To pierce a capped blood tube, an air cylinder pushes the tube's round bottom, 12.6 mm across, with 40 N over a 50 mm stroke, and this end piece on the piston rod makes the contact. The rod ends in an M6 thread 16 mm long; measured from the rod's tip, the contact face must lie about 8 mm ahead and be adjustable by a millimetre or so, since it sets how deep the needle goes. On its way it follows the tube 33 mm into a cassette through a notch 10 mm wide. Blood may reach it, and 300 are needed a year.

Apart from two spanner flats this piece is round, so it is turned from bright stainless bar, which stands blood and cleaning without a coating.

The 10 mm notch sets the diameter: 9 mm leaves 0.5 mm on each side. A small bevel to 7 mm at the front helps it enter.

It is 20 mm long, with an M6 hole 15 mm deep and about 13 mm of full thread. The rod engages for 12 mm, which puts the face 8 mm ahead of the rod's end and leaves room to screw it further in or out. A jam nut behind it locks the setting; that nut enters the notch too, so it must be a small one, no wider than the tip. A tip that was round all over would give a spanner no hold and would turn with the nut, so two flats, 8 mm across, are milled along it. They run its whole length: over the front alone they would end in a step 0.5 mm high, which could catch on the notch's edge. They leave 1 mm of wall outside the M6 thread, as much as a nut 8 mm across has.

The front stays solid and flat. It meets the tube's bottom squarely and has no hollow in which blood could dry.

The part in CadQuery (millimetres):

```python
"""Push tip. z = 0 is its rear end, where the rod enters; the rod's tip lies at z = 12, and the contact face at z = 20.

Set and locked against a jam nut: at the stroke's end the vent hole in the needle's side lies 5.8 past the septum in the tube's cap.
"""

import cadquery as cq

PUSH_TIP_L = 20
FLATS = 8  # across the two flats, by which a spanner holds the tip against its jam nut

tip = (
    cq.Workplane("XY")
    .circle(9 / 2)
    .extrude(PUSH_TIP_L)
    .faces(">Z")
    .chamfer(1)
    .faces("<Z")
    .workplane()
    .hole(6, 15)
)
# over the whole length, so that no step catches on the cassette's notch
tip = tip.intersect(cq.Workplane("XY").box(FLATS, 10, 3 * PUSH_TIP_L))

result = tip
```
